Design the body of a guided air cylinder, 5,000 a year. Datum: front face, underside, mid-width; rear face 101 mm back.

- Piston axis 25 up, bore 40. Seal lips (40.6 free) sweep 20.8 to 82.9 back, plus 1 mm at each end; the piston enters from the front.
- End caps of 41.9 rest on shoulders 11 and 91 back, each with a 42.6 O-ring and a DIN 472 circlip 43.
- Guide axes 44 either side, 24 up: ball bushings 24 × 30 at 2–32 and 35–65 back, a 25 × 3 split ring between them.
- Mounting holes 25.5 either side, 29 and 69 back: M6 from above, M8 from below. Rear: M6 on 90 × 42.
- G1/8 for each chamber, top and right side.
- Two top T-slots, mouth 5.3, 5 deep.

Loads: 10 bar, 4.4 kN on a circlip, 1,260 N sideways on the bushings. Room: 135 wide, 60 high.

Two undercut slots run the full length, so the body is a cut length of 6063-T6 extrusion, 120 × 54 mm, bored, honed and anodised.

The guide bores are 24 mm with a groove for the split ring. From the rear a 24.5 mm way lets the second bushing slide freely to its own seat.

The caps' O-rings pass the circlip grooves in a 43 mm bore and are squeezed by a 30° ramp into the 42 mm seat.

Air enters through 5.4 mm drillings 41 mm up, which clear the guide bores by 2 mm and link the side port to the top port. They break into the cylinder beyond the seals' sweep. At the front the bore is relieved to 41 mm, so the 40.6 mm lips pass the drilling untouched.

The thinnest cylinder wall, 2.1 mm beside the mounting holes, sees 1 × 20 / 2.1 = 9.5 MPa at 10 bar.

CAD program (CadQuery, mm):

```python
"""Housing."""

import math
import cadquery as cq

BORE = 40
PISTON_Z = 25
GUIDE_X = 44
GUIDE_Z = 24
EDGE = 0.3  # broken edges and small lead-ins
LEAD_IN = 0.5
MOUTH = 0.2  # on seats, counterbores, ports and the housing's ends
SEAL_RAMP = 30  # degrees, wherever a seal is pushed into a bore
RAMP = math.tan(math.radians(SEAL_RAMP))
M6 = 6
M6_CORE = 5
M8 = 8
M8_CORE = 6.8
G18 = 9.728
G18_CORE = 8.8
DRILL_POINT = 140
WIDTH, HEIGHT, HOUSING_L = 120, 54, 101
CORNER = 1.5
SLOT_X, SLOT_MOUTH, SLOT_DEPTH = 6.7, 5.3, 5  # T-slots for 8 mm cylinder switches
SLOT_W, SLOT_LIP = 6.5, 1.8
SLOT_R = 0.4
GUIDE_VOID_D = 22  # as extruded
GUIDE_WAY_D, GUIDE_WAY = 24.5, 35  # from the rear: the rear bushing slides freely up to its own seat
MOUNT_X, MOUNT_Y = 25.5, (29, 69)
MOUNT_SINK_D = 11  # for ISO 4762 M6 from above
MOUNT_SINK = 6.5
MOUNT_THREAD = 18  # M8 from below
FOOT_SEAT_D, FOOT_SEAT = 12, 2.6  # H7, for 12 mm centring sleeves
SEAT_D, SEAT = 9, 2.1  # H7, for the 9 mm centring sleeves that the user lays in
REAR_X, REAR_Z = 45, (6, 48)  # M6 in the rear face
REAR_THREAD, REAR_DRILL = 12, 15
PORT_X, PORT_Y = 34, (18, 88)
TOP_THREAD, TOP_DRILL = 11, 13
SIDE_Y, SIDE_Z = (14.5, 87.5), 41  # clear of the caps' shoulders, and beyond the sweep of the piston seals with its extra 1 mm at each end
SIDE_THREAD, SIDE_DRILL = 9.5, 11  # deep enough for the plugs when the top ports are used
AIR_D, AIR_DEPTH = 5.4, 52  # from each side port, over the guide bore into the cylinder
BUSHING_D = 24
BUSHING_L = 30
BUSHING_Y, BUSHING_PITCH = 2, 33
SPACER_D = 25
SPACER_PLAY = 0.2  # in its groove, across and along
CAP_SEAT_D = 42
FRONT_CAP_L, REAR_CAP_L = 11, 10  # from the housing's ends to the shoulders
RELIEF_D, RELIEF_Y = 41, 17.5  # the piston seals pass the front air drilling untouched
CLIP_BORE_D = 43  # wider than the cap O-ring, which passes the groove untouched and meets a ramp behind it
CLIP_GROOVE_D, CLIP_GROOVE, CLIP_EDGE = 45.5, 1.85, 3.8
FRONT_SHOULDER = FRONT_CAP_L
REAR_SHOULDER = HOUSING_L - REAR_CAP_L
CAP_BOSS = CLIP_EDGE + CLIP_GROOVE
BORE_Y = RELIEF_Y + (RELIEF_D - BORE) / 2 / RAMP  # the honed bore begins 2.5 before the front seal's lip at full stroke
SPACER_L = BUSHING_PITCH - BUSHING_L
SPACER_Y = BUSHING_Y + BUSHING_L
GUIDES = [(side * GUIDE_X, GUIDE_Z) for side in (-1, 1)]
MOUNT_HOLES = [(side * MOUNT_X, y) for side in (-1, 1) for y in MOUNT_Y]
REAR_HOLES = [(side * REAR_X, z) for side in (-1, 1) for z in REAR_Z]
REARWARD = ((0, 0, 0), (1, 0, 0), -90)
DOWNWARD = ((0, 0, 0), (1, 0, 0), 180)
RIGHTWARD = ((0, 0, 0), (0, 1, 0), 90)


def point_length(d):
    """How far a drill's point runs ahead of its full diameter."""
    return d / 2 / math.tan(math.radians(DRILL_POINT / 2))


def hole_tool(*steps, pointed=False):
    """A stepped hole down from z = 0. Each step: diameter, depth from the face, chamfer at its mouth."""
    outline, top = [(0, 0)], 0
    for d, depth, mouth in steps:
        outline += [(d / 2 + mouth, -top), (d / 2, -top - mouth)] if mouth else [(d / 2, -top)]
        outline.append((d / 2, -depth))
        top = depth
    outline.append((0, -top - pointed * point_length(steps[-1][0])))
    return cq.Workplane("XZ").polyline(outline).close().revolve(360, (0, 0), (0, 1))


def sensor_slot():
    """One T-slot at x = 0, running out into the air above the top face."""
    half, mouth = SLOT_W / 2, SLOT_MOUTH / 2
    floor, lip, air = HEIGHT - SLOT_DEPTH, HEIGHT - SLOT_LIP, HEIGHT + SLOT_DEPTH
    right = [(half, floor), (half, lip), (mouth, lip), (mouth, HEIGHT), (half, HEIGHT), (half, air)]
    return (
        cq.Workplane("XZ")
        .polyline(right + [(-x, z) for x, z in reversed(right)])
        .close()
        .extrude(-HOUSING_L)
        .edges("|Y")
        .filter(
            lambda e: e.Center().z < floor + 0.1
            or (abs(e.Center().z - HEIGHT) < 0.1 and abs(e.Center().x) < half - 0.1)
        )
        .fillet(SLOT_R)
    )


housing = (
    cq.Workplane("XY")
    .box(WIDTH, HOUSING_L, HEIGHT, centered=(True, False, False))
    .edges("|Y")
    .chamfer(CORNER)
    .faces("<Y or >Y")
    .edges()
    .chamfer(MOUTH)
)
for side in (-1, 1):
    housing = housing.cut(sensor_slot().translate((side * SLOT_X, 0, 0)))
housing = housing.cut(cq.Workplane("XZ").pushPoints(GUIDES).circle(GUIDE_VOID_D / 2).extrude(-HOUSING_L))

# Cylinder: at each end a circlip groove, a ramp and a cap seat; at the front the relief that leads the piston in
mouth, seat, groove = CLIP_BORE_D / 2, CAP_SEAT_D / 2, CLIP_GROOVE_D / 2
entry = [
    (0, 0),
    (mouth + EDGE, 0),
    (mouth, EDGE / RAMP),
    (mouth, CLIP_EDGE),
    (groove, CLIP_EDGE),
    (groove, CAP_BOSS),
    (mouth, CAP_BOSS),
    (seat, CAP_BOSS + (mouth - seat) / RAMP),
]
cylinder = (
    cq.Workplane("XY", origin=(0, 0, PISTON_Z))
    .polyline(
        entry
        + [
            (seat, FRONT_SHOULDER),
            (RELIEF_D / 2, FRONT_SHOULDER),
            (RELIEF_D / 2, RELIEF_Y),
            (BORE / 2, BORE_Y),
            (BORE / 2, REAR_SHOULDER),
            (seat, REAR_SHOULDER),
        ]
        + [(r, HOUSING_L - y) for r, y in reversed(entry)]
    )
    .close()
    .revolve(360, (0, 0), (0, 1))
)
housing = housing.cut(cylinder)

# Guide bores: each ball bushing has its own seat, K7 once anodised, with a lead-in from its own end
seat, way, way_end = BUSHING_D / 2, GUIDE_WAY_D / 2, HOUSING_L - GUIDE_WAY
groove = (SPACER_D + SPACER_PLAY) / 2
groove_start, groove_end = SPACER_Y - SPACER_PLAY / 2, SPACER_Y + SPACER_L + SPACER_PLAY / 2
guide_bore = (
    cq.Workplane("XY")
    .polyline(
        [
            (0, 0),
            (seat + LEAD_IN, 0),
            (seat, LEAD_IN),
            (seat, groove_start),
            (groove, groove_start),
            (groove, groove_end),
            (seat, groove_end),
            (seat, way_end - (way - seat) / RAMP),
            (way, way_end),
            (way, HOUSING_L - EDGE),
            (way + EDGE, HOUSING_L),
            (0, HOUSING_L),
        ]
    )
    .close()
    .revolve(360, (0, 0), (0, 1))
)
for x, z in GUIDES:
    housing = housing.cut(guide_bore.translate((x, 0, z)))

# Fixing holes: M6 screws pass from above, M8 screws hold from below, M6 from the rear
mount_hole = hole_tool((MOUNT_SINK_D, MOUNT_SINK, MOUTH), (M8_CORE, HEIGHT, 0))
foot_hole = hole_tool((FOOT_SEAT_D, FOOT_SEAT, MOUTH), (M8, MOUNT_THREAD, 0)).rotate(*DOWNWARD)
for x, y in MOUNT_HOLES:
    housing = housing.cut(mount_hole.translate((x, y, HEIGHT))).cut(foot_hole.translate((x, y, 0)))
rear_hole = hole_tool(
    (SEAT_D, SEAT, MOUTH), (M6, REAR_THREAD, 0), (M6_CORE, REAR_DRILL, 0), pointed=True
).rotate(*REARWARD)
for x, z in REAR_HOLES:
    housing = housing.cut(rear_hole.translate((x, HOUSING_L, z)))

# Air: each chamber has a top port and a side port on one cross drilling
top_port = hole_tool((G18, TOP_THREAD, MOUTH), (G18_CORE, TOP_DRILL, 0), pointed=True)
for y in PORT_Y:
    housing = housing.cut(top_port.translate((PORT_X, y, HEIGHT)))
side_port = hole_tool((G18, SIDE_THREAD, MOUTH), (G18_CORE, SIDE_DRILL, 0), pointed=True).rotate(*RIGHTWARD)
air_drilling = hole_tool((AIR_D, AIR_DEPTH, 0), pointed=True).rotate(*RIGHTWARD)
for y in SIDE_Y:
    place = (WIDTH / 2, y, SIDE_Z)
    housing = housing.cut(side_port.translate(place)).cut(air_drilling.translate(place))

result = housing
```
